The battery of a toy quadcopter is a soft pouch cell that a child must never touch. This part is the lower case of the pull-out pack. All in mm, z from the floor, y from the aircraft's centre, nose to -y.

Requirements:
- Cell up to 20.5 x 32 x 7, centred at y -0.3, with its lower face at z 6.7 on a foam pad squeezed to 1.05.
- A lid 0.75 thick must close it for good, flush with the rim at z 15.5. The rim seats against the aircraft's frame.
- At the rear, a plug 5.9 wide has its underside at z 16.2, over y 12.9 to 17.4, and its contacts at y 14.6. Plugging in pushes it down with about 10 N. A turret on the lid cages the plug's flange: its rim reaches 0.35 over the flange's rear edge, 0.05 above it.
- Fingers must be able to pull the pack downward.
- The aircraft stands on rubber feet. In a hard landing feet and arms give 1.5, and then this case must take the rest and slide.
- 200,000 a year.

The pack gets dropped, pulled and landed on, so I choose polypropylene, which is tough and welds to a lid of its own kind. It is an injection-moulded tub with walls 1 mm thick at the floor and half a degree of draft.

The bay is 21 x 32.6 mm at its floor, 0.25 to 0.3 mm clear of the largest cell on each side. The floor lies at z 5.65, which is the cell's face less the squeezed pad. The bay's rounded corners stop the lid at its depth.

On both sides the floor runs out 1.5 mm as a lip 20 mm long for the fingers. Two skids, 1 mm thick, reach down to z 1.5, so they touch just when feet and arms have given their 1.5 mm. Their ends rise at 45° to slide over an edge.

Behind the lid the rear wall rises by 0.7 mm to z 16.2. There it meets the plug's underside and takes the push of plugging in. The push comes from the pins entering the plug's contacts, at y 14.6. They lie 1.5 mm in front of this wall, so the push also tips the plug. The turret's rim stops the flange's rear edge 1.3 mm behind the wall's front face, with 10 x 1.49 / 1.31 = 11 N. The wall then carries 21 N on 5.9 x 0.8 mm, about 4.5 MPa, which polypropylene bears easily.

The model, in build123d:

```python
"""Belly cover. The pack's case, shut below. It comes out with the cell, for charging."""

import math
from build123d import *

Z_ARM = 15.5
Z_BOARD = 24.2
DRAFT = 0.7
ROOT_R = 0.3
PLAY = 0.1
SHELL = 0.75
BEAM = 1
PAD_SQUEEZE = 0.3
CELL_PAD_T = 1.5
CELL_T = 7
CELL_Y = -0.3
CELL_GAP = CELL_PAD_T * (1 - PAD_SQUEEZE)
Z_LID = Z_ARM - SHELL
Z_CELL = Z_LID - CELL_GAP - CELL_T
Z_FLOOR = Z_CELL - CELL_GAP
BAY_W, BAY_L, BAY_R, LID_R, TUB_DRAFT, TUB_WALL = 21, 32.6, 1.3, 0.4, 0.5, 1
GRIP_W, GRIP_L = 26, 20  # lips that the fingers pull on
SKID_X, SKID_L, SKID_ANGLE, Z_SKID = 10, 20, 45, 1.5
PH = dict(pitch=2, w=5.9, d=4.5, h=6, off=0.55, mated=8, flange=0.9, pin=0.6, hole=0.9, wall=0.5, floor=1, key=1, key_side=-1)  # PH 2.0 with solid pins, keyed as JST B2B-PH-K in the wall nearer to them
Z_PLUG = Z_BOARD - PH["mated"]


def lean(height, angle=DRAFT):
    return height * math.tan(math.radians(angle))


def level(z):
    return Plane.XY.offset(z)


def bay(radius):
    """The room in the belly cover, with these corners."""
    with BuildPart() as room:
        with BuildSketch(level(Z_FLOOR)):
            with Locations((0, CELL_Y)):
                RectangleRounded(BAY_W, BAY_L, radius)
        extrude(amount=Z_ARM - Z_FLOOR, taper=-TUB_DRAFT)
    return room.part


def lid_plate():
    with BuildPart() as plate:
        add(bay(LID_R))
        split(bisect_by=level(Z_LID))
    return plate.part


with BuildPart() as cover:
    with BuildSketch(level(Z_FLOOR)) as floor:
        with Locations((0, CELL_Y)):
            RectangleRounded(BAY_W + 2 * TUB_WALL, BAY_L + 2 * TUB_WALL, LID_R + TUB_WALL)
    extrude(amount=Z_ARM - Z_FLOOR, taper=TUB_DRAFT)
    # the floor stands out on both sides as a lip for the fingers
    with BuildSketch(level(Z_FLOOR)):
        add(floor.sketch_local)
        with Locations((0, CELL_Y)):
            RectangleRounded(GRIP_W, GRIP_L, BAY_R)
    extrude(amount=-TUB_WALL)
    fillet(cover.edges().group_by(Axis.Z)[0], TUB_WALL / 2)
    # skids: once arms and feet have given 1.5 mm, they take the rest of a landing, and slide
    under = Z_FLOOR - TUB_WALL
    with BuildSketch(Plane.XZ) as blades:
        with Locations((0, under)):
            Rectangle(BAY_W + TUB_WALL, TUB_WALL / 2, align=(Align.CENTER, Align.MIN))
            with GridLocations(2 * SKID_X, 0, 2, 1):
                Trapezoid(BEAM, under - Z_SKID, 90 - DRAFT, rotation=180, align=(Align.CENTER, Align.MIN))
        fillet([v for v in blades.vertices().group_by(Axis.Y)[1] if abs(v.X) < SKID_X + BEAM / 2 + PLAY], ROOT_R)
    skids = extrude(amount=BAY_L / 2, both=True, mode=Mode.PRIVATE)
    with BuildSketch(Plane.YZ) as runner:
        with Locations((CELL_Y, Z_SKID)):
            Trapezoid(SKID_L, Z_FLOOR - Z_SKID, 180 - SKID_ANGLE, align=(Align.CENTER, Align.MIN))
        fillet(runner.vertices().group_by(Axis.Y)[0], 3)
    add(skids & extrude(amount=BAY_W, both=True, mode=Mode.PRIVATE))
    # the bay; its corners stop the lid
    room = bay(BAY_R).solid()
    add([room.fillet(ROOT_R, room.edges().group_by(Axis.Z)[0]), lid_plate()], mode=Mode.SUBTRACT)
    # the rear wall rises under the plug, and takes the push of plugging in
    rise = lean(Z_ARM - Z_FLOOR, TUB_DRAFT)
    with BuildSketch(level(Z_ARM)):
        with Locations((0, CELL_Y + (BAY_L + TUB_WALL) / 2)):
            Rectangle(PH["w"], TUB_WALL - 2 * rise)
    extrude(amount=Z_PLUG - Z_ARM, taper=TUB_DRAFT)

result = cover.part
```
